The frame inside a reception robot has four upright posts of 20 x 20 x 1.5 steel tube. On each side, the front and rear posts stand 100 mm apart between centres, which leaves 80 mm between their faces. They need ties at two heights to keep them from racking when a visitor pulls an arm forward.

Work from the middle of the gap. The worst pull, 150 N taken by one side alone, puts about 22 N m into each end of a tie, in the plane of the two posts. The tie may not stand out past the posts' side faces, since wiring and panels lie close by. The frame is welded, then powder coated in an oven. With four ties in each robot, we need 2000 a year.

A tie that resists racking must be stiff in bending at both ends, so a flat strap with a screw at each end won't do. Square steel tube sits flush with the posts and can be welded all round.

I take S235 tube of 20 x 20 x 1.5, the posts' own section, sawn square to 80 mm. Its section modulus is about 600 mm³, so 22 N m gives about 37 MPa.

Welding would seal the tube at both ends. Air trapped inside would blow through the last of the weld and expand again in the coating oven. A 5.5 mm hole through both walls lets it out. It sits at mid-length, where the racking moment passes through zero, so it costs no strength.

The part in build123d (millimetres):

```python
"""Side rung. Origin in the middle of its front end, 40 ahead of the middle of the gap; z runs back to the rear post, y sideways."""

from functools import cache
from build123d import *

TUBE = 20
TUBE_WALL = 1.5
TUBE_R = 2.5
UPRIGHT_Y = 50


def blind_holes(d, depth, points, way):
    """Drilled or tapped holes in the part being built."""
    add([Solid.make_cylinder(d / 2, depth, Plane(p, z_dir=way)) for p in points], mode=Mode.SUBTRACT)


def square_tube(length, holes=()):
    """holes: (height, diameter, depth), drilled from +y."""
    with BuildPart() as tube:
        with BuildSketch():
            RectangleRounded(TUBE, TUBE, TUBE_R)
            RectangleRounded(TUBE - 2 * TUBE_WALL, TUBE - 2 * TUBE_WALL, TUBE_R - TUBE_WALL, mode=Mode.SUBTRACT)
        extrude(amount=length)
        for z, d, depth in holes:
            blind_holes(d, depth, [(0, TUBE / 2, z)], (0, -1, 0))
    return tube.part


@cache
def make_side_rung():
    length = 2 * UPRIGHT_Y - TUBE
    return square_tube(length, [(length / 2, 5.5, TUBE)])  # vent


result = make_side_rung()
```
